We need a carrier for the three swivel casters at the front of a 65 kg indoor robot. Take as datum the point midway between its four fixing points on the base plate; these lie 181 mm to each side and 20 mm ahead and behind, M6.

The casters' top plates are 60 mm square with 6.6 mm holes at 45 x 45 mm, and must sit 50 mm below the base plate's underside. Two are centred 103 mm to each side and 17 mm ahead, the third on the middle line 60 mm ahead. Below their plates the casters need free room to swivel all round.

When the robot tips forward, the middle caster alone carries 640 N. The casters must stay level with each other, as nothing is sprung. Yearly need: 300.

One rigid piece keeps all three casters in a plane better than three separate spacers would. It is a shallow channel in 4 mm steel, laser cut and folded four times: a floor 328 mm long, two end walls, and two flanges that lie under the base plate, 50 mm above the floor's underside.

The channel is 64 mm wide, which does not reach the middle caster. A tongue widens the floor forward to 94 mm ahead of the datum and tapers towards the front, where only one caster needs it.

With 640 N on the middle caster and the end walls as plain supports, the floor bends with 320 x 162 mm = 52 N m. It is 126 mm wide there, so the stress is about 155 MPa against 235. The row of nut holes beside it comes to the same. All holes are 8.7 mm for M6 clinch nuts, so no screw needs a spanner behind it.

CAD program (build123d, mm):

```python
"""Caster bridge. Holds the three casters.

The part's origin is on the floor's underside, 50 mm below the brief's datum; the front is toward -Y.
BASE_Z, CASTER_H, BRIDGE_Y and the casters' places count from the robot's own origin, on the ground."""

from build123d import *

BASE_Z = 135
SIDE_CASTER = (103, -133)
NOSE_CASTER_Y = -176
CASTER_H = 85
CASTER_HOLES = 45
BRIDGE_Y, BRIDGE_T, BRIDGE_W, BRIDGE_HALF, BRIDGE_END, BRIDGE_SCREWS = -116, 4, 64, 164, 192, (362, 40)
BRIDGE_TONGUE = [(140, 0), (140, -52, 12), (36, -94, 12)]
CLINCH = {3: (4.2, 6.3, 1.5), 4: (5.4, 7.9, 2), 6: (8.7, 11, 4)}  # hole, body, height
UP = (0, 0, 1)
HANGING = (Align.CENTER, Align.CENTER, Align.MAX)


def grid(w, h, x=0, y=0, z=0):
    """The corners of a rectangle, or the ends of a line if one size is 0."""
    return [Pos(x + i * w / 2, y + j * h / 2, z) for i in ((-1, 1) if w else (0,)) for j in ((-1, 1) if h else (0,))]


def on(bases, places):
    return [base * place for base in bases for place in places]


def lifted(places, z):
    return [place * Pos(0, 0, z) for place in places]


def holes(places, d, depth, above=0.0):
    with Locations(*lifted(places, above)):
        Cylinder(d / 2, depth + above, align=HANGING, mode=Mode.SUBTRACT)


def outline(corners):
    """A face from corners (x, y) or (x, y, radius)."""
    with BuildSketch() as face:
        turn = sum(a[0] * b[1] - a[1] * b[0] for a, b in zip(corners, [*corners[1:], corners[0]]))
        Polygon(*[c[:2] for c in (corners if turn > 0 else corners[::-1])], align=None)
        for corner in corners:
            if corner[2:] and corner[2]:
                fillet(face.vertices().sort_by_distance((*corner[:2], 0))[0], corner[2])
    return face.sketch


def both_sides(corners):
    return [*corners, *[(-c[0], *c[1:]) for c in reversed(corners)]]


def folded(points, t):
    """The section of a sheet t thick that lies left of the line, folded square with an inside radius of t."""
    ways = [(Vector(b) - Vector(a)).normalized() for a, b in zip(points, points[1:])]
    near, far = [], []
    for point, before, after in zip(points, [ways[0], *ways], [*ways, ways[-1]]):
        turn = round(before.cross(after).Z)
        other = Vector(point) + Vector(UP).cross(before + after if turn else before) * t
        near.append((*point, {1: 2 * t, 0: 0, -1: t}[turn]))
        far.append((other.X, other.Y, {1: t, 0: 0, -1: 2 * t}[turn]))
    return outline(near + far[::-1])


BRIDGE = Pos(0, BRIDGE_Y, CASTER_H)
CASTERS = [*grid(2 * SIDE_CASTER[0], 0, y=SIDE_CASTER[1], z=CASTER_H), Pos(0, NOSE_CASTER_Y, CASTER_H)]

top = BASE_Z - CASTER_H - BRIDGE_T
with BuildPart() as bridge:
    with BuildSketch(Plane.XZ):
        add(folded([(-BRIDGE_END, top), (-BRIDGE_HALF, top), (-BRIDGE_HALF, 0), (BRIDGE_HALF, 0), (BRIDGE_HALF, top), (BRIDGE_END, top)], BRIDGE_T))
    extrude(amount=BRIDGE_W / 2, both=True)
    with BuildSketch():
        add(outline(both_sides(BRIDGE_TONGUE)))
    extrude(amount=BRIDGE_T)
    holes(grid(*BRIDGE_SCREWS, z=top + BRIDGE_T), CLINCH[6][0], BRIDGE_T)
    holes(on(on([BRIDGE.inverse()], CASTERS), grid(CASTER_HOLES, CASTER_HOLES, z=BRIDGE_T)), CLINCH[6][0], BRIDGE_T)

result = bridge.part
```
